This case holds a robot's shoulder reducer and surrounds the crank of a spring compensator. z runs from the joint's seam; +y points along the arm.

- Housing: 168 mm bore, face at z = 36, sixteen M6 on 184 mm (first 11.25°), 6 mm dowel at 270°.
- Crossed rollers: 150 mm outside, z = 26 to 46. Their retainer needs sixteen M5 on 159 mm at z = 24.
- Crank: sweeps 139 mm diameter. Its set screw, at z = 60, needs an 8 mm key hole at 60°.
- Rod: 16 mm thick and up to 18 mm wide beyond its eye, centred at z = 86, leaving toward +y from a pin circle of 50 mm radius. The crank turns up to 125° either way from +y; the rod's far pin is 175 mm from the crank's, on the y axis.
- Rear bearing carrier: 128 mm outside, z = 99.5 to 107, bringing up to 11 kN.
- Gear ring: 155 mm outside, front at z = 138, twelve M8 on 140 mm (first 15°).
- Split cover: seats on 198 mm, z = 24 to 36, with barbs at 0° and 180°.

Torque up to 1280 N m, when the brake closes. 200 a year.

Bearings and gear ring must share one axis, so all their seats are turned in a single piece of 6061-T6 tube. A case split at the crank would add a joint just where the alignment matters.

The front flange is 198 mm across and 12 mm thick. It takes the M6 heads in counterbores and serves as the cover's seat, with two notches for the barbs. Behind it the crank room is 142 mm wide, 1.5 mm clear of the crank all round. That also leaves a 4 mm shoulder for the roller bearing. A ledge with its face at z = 99.5 stops the rear carrier.

The rod needs a way out, so a window 20 mm long is milled through the wall beyond y = 48. It leaves 2 mm on each side of the rod. About 259° of the 9 mm wall remains to carry the torque: 17 kN over 3070 mm² is 5.5 MPa on average. The rear carrier's 11 kN crosses the same wall to the flange. That is 3.6 MPa on average, but about twice as much, 7 MPa, at the sides of a thin round wall, and on one side it adds to the torque's. That makes about 12.5 MPa there, before the bending that the gap and the carrier's overhang add.

An 8 mm hole lets a key reach the crank pin's set screw.

The model, in CadQuery:

```python
"""Crank case."""

import math
import cadquery as cq

Y_J2 = 126
Y_ARM = 232
EDGE = 0.5
WIDE_FIT = 0.06
BEARING_FIT = 0.01
NOTCH_D = 4
PITCH = {5: 0.8, 8: 1.25}
TAP_DRILL = {5: 4.2, 8: 6.8}
CLEARANCE = {6: 6.6}
DRILL_POINT = 140  # of carbide drills

Z_CASE, Z_SHOULDER = 24, 46  # front face, and the shoulder behind the output bearing
Z_FLANGE, Z_STEP = 36, 52
BEARING_D = 150
FRONT_D, REAR_D = 168, 160
SPLINE_D = 155
SPLINE_PILOT = 3
CASE_FLANGE_D = 198
SPRING_OFFSET = 20  # from the arm tube's centre toward the turret; the harness runs on the other side
Z_ROD = Y_ARM - Y_J2 - SPRING_OFFSET  # the rod's plane in the J2 module
CRANK_SHIFT = 55  # J2's reducer and motor stand so much further back than J1's
EYE_W = 16
Z_KEY = 60
KEY_HOLE = (8, 60)  # for the key of the crank pin's set screw: diameter and angle
CRANK_ROOM_D, CRANK_WINDOW = 142, 48
CARRIER = (128, 126, 1.5, 9)  # carrier of the crank's rear bearing: diameter, the bore and height of the ledge that it sits on, thickness


def tapped(d, engaged):
    """Blind threads for screws that reach so far in."""
    thread = math.ceil(2 * (engaged + 1.5 * PITCH[d])) / 2
    depth = thread + math.ceil(3 * PITCH[d] + 0.1) / 2
    core = TAP_DRILL[d] / 2
    tip = core / math.tan(math.radians(DRILL_POINT / 2))
    return (
        cq.Workplane("XZ")
        .polyline([(0, 0), (d / 2, 0), (d / 2, -thread), (core, -thread), (core, -depth), (0, -depth - tip)])
        .close()
        .revolve(360, (0, 0, 0), (0, 1, 0))
        .val()
    )


seat = 83 + CRANK_SHIFT  # of the circular spline
top = seat + SPLINE_PILOT
wall = 52 + CRANK_SHIFT - CARRIER[3]  # where the crank's room ends and the carrier of its rear bearing begins
ledge = wall + CARRIER[2]
bore = BEARING_D / 2 + BEARING_FIT
flange = CASE_FLANGE_D / 2
front = FRONT_D / 2 - WIDE_FIT
rear = REAR_D / 2
pilot = SPLINE_D / 2
cup = CARRIER[0] / 2
lip = CARRIER[1] / 2
lip_edge = (cup - lip) / 3
room = CRANK_ROOM_D / 2

# turned outline (radius, z) with its square outside corners chamfered
case = (
    cq.Workplane("XZ")
    .polyline([
        (bore, Z_CASE + EDGE), (bore + EDGE, Z_CASE),
        (flange - EDGE, Z_CASE), (flange, Z_CASE + EDGE),
        (flange, Z_FLANGE - EDGE), (flange - EDGE, Z_FLANGE),
        (front, Z_FLANGE),
        (front, Z_STEP - EDGE), (front - EDGE, Z_STEP),
        (rear, Z_STEP),
        (rear, top - EDGE), (rear - EDGE, top),
        (pilot + EDGE, top), (pilot, top - EDGE),
        (pilot, seat),
        (cup + EDGE, seat), (cup, seat - EDGE),
        (cup, ledge),
        (lip + lip_edge, ledge), (lip, ledge - lip_edge),
        (lip, wall + EDGE), (lip + EDGE, wall),
        (room, wall),
        (room, Z_SHOULDER + EDGE), (room + EDGE, Z_SHOULDER),
        (bore, Z_SHOULDER),
    ])
    .close()
    .revolve(360, (0, 0, 0), (0, 1, 0))
)

# case screws, counterbored from the front, and their dowel
face = cq.Workplane("XY", origin=(0, 0, Z_CASE))
case_r = 184 / 2
case = (
    case
    .cut(face.polarArray(case_r, 11.25, 360, 16).circle(CLEARANCE[6] / 2).extrude(Z_FLANGE - Z_CASE))
    .cut(face.polarArray(case_r, 11.25, 360, 16).circle(11 / 2).extrude(6 + EDGE))
    .cut(face.moveTo(0, -case_r).circle(6 / 2).extrude(Z_FLANGE - Z_CASE))
)

# threads for the retainer in front and for the circular spline behind
retainer_thread = tapped(5, 16 - 5)
spline_thread = tapped(8, 45 - 19 - 6 - 7)
case = case.cut(
    cq.Workplane(cq.Plane((0, 0, Z_CASE), (1, 0, 0), (0, 0, -1)))
    .polarArray(159 / 2, 0, 360, 16)
    .eachpoint(lambda loc: retainer_thread.moved(loc))
).cut(
    cq.Workplane("XY", origin=(0, 0, seat))
    .polarArray(140 / 2, 15, 360, 12)
    .eachpoint(lambda loc: spline_thread.moved(loc))
)

# the rod swings in this window
case = case.cut(
    cq.Workplane("XY", origin=(0, CRANK_WINDOW, Z_ROD - EYE_W / 2 - 2))
    .box(CASE_FLANGE_D, CASE_FLANGE_D / 2, EYE_W + 4, centered=(True, False, False))
)

# for the barbs of a split cover, on the plane where its halves meet
case = case.cut(
    cq.Workplane("XY", origin=(0, 0, Z_CASE - 1))
    .pushPoints([(flange, 0), (-flange, 0)])
    .circle(NOTCH_D / 2)
    .extrude(Z_FLANGE - Z_CASE + 2)
)

case = case.cut(
    cq.Workplane("YZ", origin=(0, 0, Z_KEY))
    .circle(KEY_HOLE[0] / 2)
    .extrude(flange)
    .rotate((0, 0, 0), (0, 0, 1), KEY_HOLE[1])
)

result = case
```
